Inside a servo motor, the front bearing's outer ring must be held in its housing against 500 N along the shaft. The datum is the ring's rear face; distances run rearward.

- Bearing: outside Ø80, inner ring up to Ø53 and turning.
- Housing: a boss Ø98 round the bearing, its end 0.2 mm ahead of the datum, with four M4 threads on Ø88.
- A brake magnet with a Ø98.2 bore is slid over boss and plate afterwards. From 8 mm behind the datum it narrows to Ø84, and the M4 cap heads, 4 mm high, must stay ahead of that.
- A toothed hub turns inside the plate: Ø64 at 1 mm, widening to Ø72 at 5 mm.
- Dry, warm interior; 4,000 a year.

The job is a flat ring, so it is laser-cut from C45 sheet and zinc plated, with no machining.

The brake magnet has to pass over it, which caps the outside below 98.2 mm. At Ø97 there is 0.6 mm free all round. The bore is Ø72. That laps the bearing's outer ring by 4 mm and stays well clear of the inner one. The hub has widened to Ø68 where it leaves the plate, so 2 mm of air remains there.

Thickness is limited from behind: 3 mm of plate and 4 mm of screw head make 7, which leaves 1 mm before the magnet narrows. The load is small, 500 / 4 = 125 N a screw. Since the boss ends 0.2 mm short, the screws pull the plate onto the ring and the bearing is truly clamped. Four 4.5 mm holes on Ø88 complete it.

CAD program (CadQuery, mm):

```python
"""Keeper plate."""

import math
import cadquery as cq

CLEARANCE = {3: 3.4, 4: 4.5, 5: 5.5, 6: 6.6, 8: 9}
FRONT_SHOULDER_D = 72
KEEPER_D = 97
KEEPER_T = 3
KEEPER_PCD = 88


def polar(radius, degrees):
    return radius * math.cos(math.radians(degrees)), radius * math.sin(math.radians(degrees))


def bolt_circle(diameter, count, start=0):
    return [polar(diameter / 2, start + 360 * k / count) for k in range(count)]


KEEPER_SCREWS = bolt_circle(KEEPER_PCD, 4, 45)

result = (
    cq.Workplane("XY")
    .circle(KEEPER_D / 2)
    .circle(FRONT_SHOULDER_D / 2)
    .pushPoints(KEEPER_SCREWS)
    .circle(CLEARANCE[4] / 2)
    .extrude(KEEPER_T)
)
```
